The second stage and outlet of a small vacuum ejector, 1,500 a year. Axial positions follow the air.

- First stage: its 11.8 mm plug enters from −4 to +5, with an O-ring for a 12 mm bore at 2.9. Its jet tube, 6.8 mm outside, goes on to 14. Two opposite barbs, 3 mm wide and 13.9 mm across, should lock at −1.6.
- A rubber ring, 12 mm outside, lies from 5 to 16.5. Its two opposite tongues, 7 mm wide, start 2.5 mm along it. They must cover the second stage's air inlets and can't be allowed to turn.
- Housing: a 16.2 mm bore from 24.6 to 27.7 parts vacuum from exhaust, with a 13.5 × 1.5 O-ring at 26.7. The part is pushed in through this bore from the outlet side.
- A retainer plate bears at 36.7, with 16.3 mm holes and a 3.4 mm notch to set the angle.
- Foam surrounds the stage from 50.7, at least 9 mm from its axis, and lies across its jet from 74.7.
- The stage needs a 6.5 mm throat. It must come out again for service.

All of the first stage's air passes here, so the bore matters most: it narrows to the 6.5 mm throat at 25 mm and opens to 12.6 mm at the outlet, about 4° a side, so that the flow stays on the wall. Two cores that part at the throat can form it. Acetal is stiff and suits snap fits.

Everything ahead of the seal is 15.8 mm, to pass the 16.2 mm bore. The O-ring's groove leaves 1.2 mm for the 1.5 mm cord. An 18.4 mm collar takes the retainer, and a 3 mm key on it sets the angle.

Two inlets, 5.5 × 4.4 mm, lie under the rubber tongues with an overlap all round. Ribs inside the sleeve keep the tongues in place. Two windows near the front catch the barbs. Two more near the outlet let a hook draw the cartridge out. Necked-down sections on both sides of the O-ring avoid thick plastic.

CAD program (CadQuery, mm):

```python
"""Diffuser."""

import math

import cadquery as cq

TRAY_T = 3
DRAFT = 0.5
GLAND = 1.2
GROOVE_W = 2
SLEEVE_D = 15.8
SLEEVE_BORE = 12
EXHAUST_SEAT = 16.2
COLLAR_D = 18.4
DIFFUSER_THROAT = 6.5
SPIGOT_L = 5
SNAP_L = 4
SNAP_BORE = 13
SNAP_WINDOW = (-0.55, 2.6, 5)
DIFFUSER_ROOM = 18
DIFFUSER_RING = 26.7
DIFFUSER_COLLAR = 36.7
DIFFUSER_L = 66
FLAP_RING = 2.5
FLAP_W = 7
KEY_W, KEY_R = 3, 9.1  # a key behind the collar clocks the cartridge in the retainer
DIFFUSER_WINDOW = (12.3, 5.5, 4.4)
PULL_WINDOW = (DIFFUSER_L - 5, 3.5, 4)  # a hook draws the cartridge out by it
DIFFUSER_BORE = [(SNAP_BORE / 2 + 0.4, -SNAP_L), (SNAP_BORE / 2, 0.9 - SNAP_L), (SNAP_BORE / 2, 0.8), (SLEEVE_BORE / 2, 1.5),
                 (SLEEVE_BORE / 2, SPIGOT_L), (SLEEVE_BORE / 2 - 0.12, DIFFUSER_ROOM),
                 (4.6, DIFFUSER_ROOM), (DIFFUSER_THROAT / 2 + 0.05, 21), (DIFFUSER_THROAT / 2, 25), (6.3, DIFFUSER_L)]


def groove(d, bore, z, gland=GLAND):
    """Contour points of an O-ring groove about z, in a shaft of diameter d that seals in bore."""
    root = bore / 2 - gland
    return [(d / 2, z - GROOVE_W / 2), (root, z - GROOVE_W / 2), (root, z + GROOVE_W / 2), (d / 2, z + GROOVE_W / 2)]


def windows(z, length, width):
    """Two opposite openings in a sleeve, along x."""
    depth = 4
    flare = depth * math.tan(math.radians(2))
    inner = cq.Sketch().rect(length, width).vertices().fillet(1).reset()
    outer = cq.Sketch().rect(length + 2 * flare, width + 2 * flare).vertices().fillet(1 + flare).reset()
    return (
        cq.Workplane(cq.Plane(origin=(4.5, 0, z), xDir=(0, 0, 1), normal=(1, 0, 0)))
        .placeSketch(inner, outer.moved(cq.Location((0, 0, depth))))
        .loft(ruled=True)
        .mirror("YZ", union=True)
    )


def flap_keys():
    """Two ribs in the diffuser's sleeve that keep the flap's tongues over the windows."""
    width, depth = FLAP_W + 0.4, 2.3  # the back of each rib ends inside the sleeve's wall
    height = DIFFUSER_ROOM - SPIGOT_L - FLAP_RING + 1.5
    flare = height * math.tan(math.radians(DRAFT))
    return (
        cq.Workplane("XY", origin=(0, 4.2 + depth / 2, SPIGOT_L + FLAP_RING))
        .rect(width, depth)
        .workplane(offset=height)
        .rect(width + 2 * flare, depth + 2 * flare)
        .loft(ruled=True)
        .mirror("XZ", union=True)
    )


r, land, collar = SLEEVE_D / 2, SLEEVE_D, DIFFUSER_COLLAR
diffuser = (
    cq.Workplane("XZ")
    .polyline([
        *DIFFUSER_BORE, (r - 0.4, DIFFUSER_L), (r, DIFFUSER_L - 1), (r, collar), (COLLAR_D / 2, collar), (COLLAR_D / 2, collar - 1.8),
        (6.2, collar - 2), (6, DIFFUSER_RING + 2.8), (land / 2, DIFFUSER_RING + 2.6), *groove(land, EXHAUST_SEAT, DIFFUSER_RING)[::-1],
        (land / 2, DIFFUSER_RING - 2), (land / 2 - 0.5, DIFFUSER_RING - 2.7), (5.8, DIFFUSER_RING - 2.8),
        (6.2, DIFFUSER_ROOM + 2.2), (r, DIFFUSER_ROOM + 2), (r, 0.5 - SNAP_L), (r - 0.4, -SNAP_L)])
    .close()
    .revolve(360, (0, 0, 0), (0, 1, 0))
)
key = (
    cq.Workplane("XY", origin=(-KEY_R, 0, collar - 0.5))
    .box(2, KEY_W, TRAY_T + 0.5, centered=(False, True, False))
)
diffuser = diffuser.union(key).union(flap_keys())
for window in (DIFFUSER_WINDOW, SNAP_WINDOW, PULL_WINDOW):
    diffuser = diffuser.cut(windows(*window))

result = diffuser
```
